Design one of two upright plates that hold a ball launcher's mast to its base plate. Datum: the mast's axis on top of the base plate; x forward, y sideways, z up.

The mast stands in a moulded duct. Four bosses of the duct end at y = 25.5, at (x, z) = (−30.5, 162), (31, 162), (−12, 92) and (50, 62). M4 bolts come through from the opposite side, where the partner plate stands; nobody can hold a nut on yours. Above z = 152 the duct bulges to a radius of 28 mm round the axis. A side cover is also screwed to your plate from outside, M4 at (40, 20).

The base plate has M5 threads at (x, y) = (−8, 42.5) and (54, 42.5). At the foot you have x = −20.2 to 72 and y up to 52; higher up, x may go back to −39.

If the machine is tipped sideways, your plate is pulled up with 350 N. Indoor use; 3,000 a year; no welding.

An upright face and a foot with screws make an angle, so I cut it from 3.04 mm S235 sheet by laser and bend it once. That needs no weld and no tool of its own. Zinc plating is enough indoors.

The pull of 350 N acts 15.5 mm from the foot's screws. Over the 86 mm wide foot that is 350 x 15.5/132 = 41 MPa, well inside mild steel.

The upright's inner face stands at y = 25.5, against the bosses. The duct bulges past that near the mast, so the top has a notch from x = −14 to 14, down to z = 150. At x = 14 the bulge has fallen back to 24.2 mm. The two horns beside the notch reach up to 169 mm for the upper bolts.

All five M4 points have 5.4 mm holes for self-clinching nuts, because no spanner gets behind the plate. The foot has 5.5 mm clearance holes.

CAD program (CadQuery, mm):

```python
"""Far cheek."""

import cadquery as cq

CLEAR = {2.5: 2.9, 2.9: 3.3, 3: 3.4, 3.5: 4, 4: 4.5, 5: 5.5}
FEEDER_X = 252
STAND_HALF = 46
CHEEK_T, CHEEK_Y, CHEEK_FOOT = 3.04, 25.5, 51
CHEEK = [(-20, 0), (66, 0), (66, 62, 10), (38, 150, 10), (38, 169, 3), (14, 169, 2), (14, 150, 4), (-14, 150, 4), (-14, 169, 2), (-37.5, 169, 3), (-37.5, 150, 10), (-20, 100, 10)]
CHEEK_BOLTS = [(-30.5, 162), (31, 162), (-12, 92), (50, 62)]  # x, z
CHEEK_SCREWS = [(-8, 42.5), (54, 42.5)]
COVER_ANCHORS = [((40, 20), CHEEK_Y + CHEEK_T), ((FEEDER_X, 40), STAND_HALF)]  # x, z and y of the far cover's screws into the steel
CLINCH = {4: (5.4, 7.9, 2)}  # self-clinching nuts: shank, body, height


def outline(corners, depth):
    """A polygon in x, z, extruded toward +y; a corner's third number is its radius."""
    body = cq.Workplane("XZ").polyline([corner[:2] for corner in corners]).close().extrude(-depth)
    for x, z, *radius in corners:
        if radius:
            corner = cq.selectors.NearestToPointSelector((x, depth / 2, z))
            body = body.edges("|Y").edges(corner).fillet(radius[0])
    return body


bolt_hole = CLINCH[4][0]
bolts = [*CHEEK_BOLTS, COVER_ANCHORS[0][0]]

bend = 2 * CHEEK_T  # outer radius
plate = (
    cq.Workplane("YZ", origin=(-50, 0, 0))
    .moveTo(CHEEK_FOOT, 0)
    .lineTo(CHEEK_Y + bend, 0)
    .tangentArcPoint((CHEEK_Y, bend), relative=False)
    .lineTo(CHEEK_Y, 200)
    .lineTo(CHEEK_Y + CHEEK_T, 200)
    .lineTo(CHEEK_Y + CHEEK_T, bend)
    .tangentArcPoint((CHEEK_Y + bend, CHEEK_T), relative=False)
    .lineTo(CHEEK_FOOT, CHEEK_T)
    .close()
    .extrude(130)
    .intersect(outline(CHEEK, 60))
    .cut(cq.Workplane("XZ").pushPoints(bolts).circle(bolt_hole / 2).extrude(-60))
    .cut(cq.Workplane("XY").pushPoints(CHEEK_SCREWS).circle(CLEAR[5] / 2).extrude(CHEEK_T))
)

result = plate
```
